A portable router of 18 kg stands on the work on twelve feet, which must stop it from sliding under a 100 N side force. Each foot sits in a pocket in the underside of the plastic base, 36 by 10 mm with 4 mm corner radii and 3 mm deep, and has to hold the base 2 mm off the work. Shared equally, that is 14.7 N down and 8.3 N sideways on each. The machine is lifted and set down several times a day in wood dust, and the feet must stay in. 3,600 are needed a year.

Holding 8.3 N sideways under 14.7 N takes a friction coefficient of 0.57, which calls for rubber. The foot has one outline through its whole thickness, so it can be die-cut from plain 3/16 inch (4.76 mm) sheet, one strip a stroke, with no second operation.

I let it hold by its own squeeze. The strip is 11 mm wide in a 10 mm pocket, 0.5 mm over on each side. The length stays at 36 mm, so it presses in without buckling lengthwise. The corners have the pocket's 4 mm radius. About 380 mm² of rubber carries 15 N at 0.04 MPa, so the foot hardly sinks. But squeezed rubber keeps its volume: the pocket, 346 mm² in plan and 3 mm deep, takes in only 3 × 346 / 382 = 2.72 mm of the strip's thickness. A 5 mm strip, pocket and gap simply added up, would therefore hold the base about 2.3 mm off the work, 0.3 mm too high. The 4.76 mm sheet holds it 4.76 − 2.72 = 2.04 mm off, and the pocket stays as it is.

The model, in OpenSCAD:

```openscad
// Sole. A rubber strip, 1 mm wider than the groove that it is pressed into.

$fn = 96;

SOLE_T = 2;
SOLE_SIZE = [36, 10];
SOLE_SUNK = 3;
SOLE_GRIP = 0.5;
SOLE_R = 4;
SOLE_SWELL = 0.24;  // the squeezed strip swells out of the groove, so it is cut this much thinner, from 3/16 inch sheet

module oblong(size, radius) {
    offset(r = radius)
        square([size[0] - 2 * radius, size[1] - 2 * radius], center = true);
}

linear_extrude(height = SOLE_T + SOLE_SUNK - SOLE_SWELL)
    oblong([SOLE_SIZE[0], SOLE_SIZE[1] + 2 * SOLE_GRIP], SOLE_R);
```
